On a robot's connector plate, the brake release buttons and a backup battery need a removable cover, splash-proof to IP65. Origin is midway between two M5 threads in the plate, at x = 0, y = ±53. They go right through its 4 mm into the connector box behind. Heights are from the plate.

To be covered:

- six buttons at y = 27, from x = −39 to 41, and one at (55, 37), each 14 mm across and 5 mm high
- a battery within x = −4 to 46 and y = −32 to −6, 29 mm high, and its clip within x = 13 to 29 and y = −48 to −3, 32 mm high
- a 16 mm cable hole at (−45, −23)

Neighbouring connectors and screw heads leave free the space from x = −71 to 67 and y = −63 to 63. A flat rubber gasket, cut to your rim and 1.6 mm thick when squeezed, goes underneath.

Service staff remove the cover by hand tool every two years or so. We need 150 a year, too few to pay for a mould.

At 150 a year without a mould, powder-printed PA12 is the sensible choice. It is tough and needs no draft.

The cover is a box of 132 × 118 mm with 10 mm corners, inside the free space on all sides. It is 34 mm high with a 2.5 mm roof. On the squeezed gasket the roof's underside stands 33.1 mm above the plate, about 1 mm over the battery clip.

The walls are 3.5 mm thick, which gives the gasket a continuous flat rim. At the two M5 positions the rim swells into posts 11 mm across that run the full height. The screws therefore press through solid nylon onto the gasket and cannot press the roof in. Their 5.5 mm holes lie within the posts, so water at a screw does not reach the cover's inside. It can still run down to the plate's thread and through it into the connector box. The screws therefore go in with medium-strength anaerobic thread locker, which seals the threads and is renewed each time the cover has been off.

The roof's outer edge is rounded by 1 mm for handling.

With a gasket of solid rubber the cover would miss IP65. At 60 Shore A, such a gasket needs some 3 kN to go from 2 to 1.6 mm. The two screws stand 66 mm from the cover's ends, so this force would bend the ends up by about 1 mm, more than the 0.4 mm of squeeze. I therefore ask the gasket's designer for soft closed-cell sponge rubber, 3 mm thick when free. It reaches 1.6 mm under some 200 N, which bends the cover by less than 0.1 mm. Of the 1.4 mm of squeeze, over 1.3 mm is left at the ends, so the gasket seals all round.

Nothing solid stops the screws at 1.6 mm, so they are tightened by count. Once both heads touch the cover, each screw gets 1¾ turns, half a turn at a time by turns with the other. At the M5 thread's pitch of 0.8 mm, that is 1.4 mm. Sponge rubber stays partly flattened after two years, so a new gasket goes in each time the cover has been off.

CAD program (FreeCAD, mm):

```python
"""Service cover. z = 0 is the rim's underside, 1.6 mm above the plate on the squeezed gasket of sponge rubber, 3 mm thick when free."""

import FreeCAD as App
import Part
from FreeCAD import Vector

CLEAR = {3: 3.4, 4: 4.5, 5: 5.5, 6: 6.6, 8: 9, 10: 11, 12: 13.5, 16: 17.5, 24: 25}  # ISO 273

SERVICE_W = 132
SERVICE_L = 118
SERVICE_H = 34
SERVICE_WALL = 2.5
SERVICE_SPOTS = [(0, -53), (0, 53)]


def rounded_box(width, length, height, radius):
    """A box centred on the z axis, standing on z = 0, with rounded upright edges."""
    box = Part.makeBox(width, length, height, Vector(-width / 2, -length / 2, 0))
    return box.makeFillet(radius, [e for e in box.Edges if e.BoundBox.ZLength > height / 2])


def service_cavity():
    height = SERVICE_H - SERVICE_WALL
    cavity = rounded_box(SERVICE_W - 7, SERVICE_L - 7, height, 6.5)
    for x, y in SERVICE_SPOTS:
        boss = Part.makeCylinder(5.5, height, Vector(x, y, 0))
        # the seam lies inside the rim's wall
        boss.rotate(Vector(x, y, 0), Vector(0, 0, 1), 90 if y > 0 else -90)
        cavity = cavity.cut(boss)
    return cavity


cover = rounded_box(SERVICE_W, SERVICE_L, SERVICE_H, 10)
cover = cover.makeFillet(1, [e for e in cover.Edges if e.CenterOfMass.z > SERVICE_H - 0.01])
cover = cover.cut(service_cavity())
for x, y in SERVICE_SPOTS:
    cover = cover.cut(Part.makeCylinder(CLEAR[5] / 2, SERVICE_H, Vector(x, y, 0)))

result = cover.removeSplitter()
Part.show(result)
```
